Draw the rotating housing of a small electric motor that drives a propeller. Heights are from the motor's mounting face.

Inside it sits a steel ring, 28.48 mm outside, from 5.2 to 12.2 mm, which must stay tight at 120 °C. The ring carries 14 evenly spaced magnets, each an arc of 18 degrees between radii 11.3 and 12.8 mm, from 6 to 13 mm; the housing must space them. The still, wound stator reaches 14.6 mm high and 11 mm in radius, and needs cooling air. The fixed flange below ends at 3.8 mm.

The shaft has a 7 mm collar whose top is at 15.7 mm, then a seat of 5.53 mm up to 19.3 mm, then M5 thread. The propeller is clamped on top of the housing, pulls up with 16.6 N and takes 0.21 N m.

It spins at up to 45,360 rpm (without load, on a full 25.2 V battery), outdoors. We make 20,000 a year.

At this speed the part must be light, strong and true, so it is turned inside and out from 7075 aluminium, then milled and anodised.

The bore for the ring is 28.4 mm, 0.08 mm tight. Aluminium outgrows steel by about 0.03 mm over 100 K, so some 0.05 mm of grip is left when hot. Even if the 0.8 mm wall took all the stretch, it would carry 200 MPa, well within 7075.

Above the ring a ledge has 14 milled pockets, 0.8 mm deep, which take the magnets' ends with 0.04 mm of play a side. The teeth between them space the magnets and stop the ring at 12.2 mm.

The ceiling is at 15.7 mm, 1.1 mm above the winding. Six three-cornered windows and six slots let air through the roof. The hub is bored 5.5 mm, a 0.03 mm press on the shaft. The propeller's nut clamps hub and propeller against the collar, so friction carries the torque.

CAD program (CadQuery, mm):

```python
"""Bell."""

import math
import cadquery as cq

STATOR_H = 7
STATOR_Z = 6
POLES = 14
MAGNET_ARC = 18
MAGNET_H = 7
MAGNET_TOP = STATOR_Z + (STATOR_H + MAGNET_H) / 2
BELL_D, BELL_BORE, BELL_LIP, BELL_STEP, BELL_CEILING, BELL_CEILING_R = 30, 28.4, 5, 12.2, 15.7, 10.8
LEDGE_R, LEDGE_TOP, POCKET_END, POCKET_R, POCKET_PLAY = 12, 14.5, 14.05, 1, 0.04
BELL_ROUND, BELL_CROWN, HUB_FOOT_R, HUB_R, HUB_TOP, HUB_BORE = 5, 18.5, 5.8, 4.3, 19.8, 5.5
SPOKES, BELL_WINDOW_R, BELL_BEVEL = 6, 1.6, 0.3
BELL_WINDOW, BELL_SLOT_AT, BELL_SLOT = [(8.6, 0), (12, -2), (12.2, 0), (12, 2)], 10, (7.6, 3.2)


def mirrored(half):
    """A whole outline from its left half."""
    return [*half, *[(x, -y) for x, y in reversed(half) if y]]


def window(core, radius):
    """The opening that a round cutter leaves on its way round the core."""
    return cq.Workplane("XY", origin=(0, 0, LEDGE_TOP)).polyline(core).close().offset2D(radius).extrude(HUB_TOP)


def magnet_pocket():
    """Round the magnet, and open toward the axis."""
    half = math.radians(MAGNET_ARC / 2)
    ends = [(x, x * math.tan(half) + POCKET_PLAY / math.cos(half)) for x in (LEDGE_R - 1.8, POCKET_END)]
    return (
        cq.Workplane("XY", origin=(0, 0, BELL_STEP))
        .polyline(mirrored(ends)).close()
        .extrude(MAGNET_TOP - BELL_STEP)
        .edges("|Z").fillet(POCKET_R)
    )


def around(tool, count, start=0):
    """Copies of a tool, evenly spaced about the axis."""
    shape = tool.val()
    return cq.Workplane("XY").polarArray(0, start, 360, count).eachpoint(lambda loc: shape.moved(loc))


def is_opening_wall(face):
    """An upright face of a window or a slot, but not the hub's bore."""
    center = face.Center()
    return (
        abs(face.normalAt().z) < 0.01
        and face.BoundingBox().zmax > BELL_CEILING + 0.5
        and math.hypot(center.x, center.y) > HUB_FOOT_R
    )


r, shoulder = BELL_D / 2, BELL_CROWN - BELL_ROUND
diagonal = BELL_ROUND * math.sqrt(0.5)
bell = (
    cq.Workplane("XZ")
    .polyline([
        (r - BELL_ROUND, BELL_CROWN), (HUB_FOOT_R, BELL_CROWN), (HUB_R, HUB_TOP), (HUB_BORE / 2, HUB_TOP),
        (HUB_BORE / 2, BELL_CEILING), (BELL_CEILING_R, BELL_CEILING), (LEDGE_R, LEDGE_TOP), (LEDGE_R, BELL_STEP),
        (BELL_BORE / 2, BELL_STEP), (BELL_BORE / 2, BELL_LIP + 0.3), (BELL_BORE / 2 + 0.3, BELL_LIP),
        (r, BELL_LIP), (r, shoulder),
    ])
    .threePointArc((r - BELL_ROUND + diagonal, shoulder + diagonal), (r - BELL_ROUND, BELL_CROWN))
    .close()
    .revolve(360, (0, 0, 0), (0, 1, 0))
)
bell = bell.cut(around(magnet_pocket(), POLES, MAGNET_ARC / 2))

slots = (
    cq.Workplane("XY", origin=(0, 0, LEDGE_TOP))
    .polarArray(BELL_SLOT_AT, 180 / SPOKES, 360, SPOKES)
    .slot2D(*BELL_SLOT)
    .extrude(HUB_TOP)
)
bell = bell.cut(around(window(BELL_WINDOW, BELL_WINDOW_R), SPOKES)).cut(slots)

bell = (
    bell.faces().filter(is_opening_wall)
    .edges().filter(lambda edge: edge.BoundingBox().zmin > BELL_CEILING + 0.5)
    .chamfer(BELL_BEVEL)
)

result = bell
```
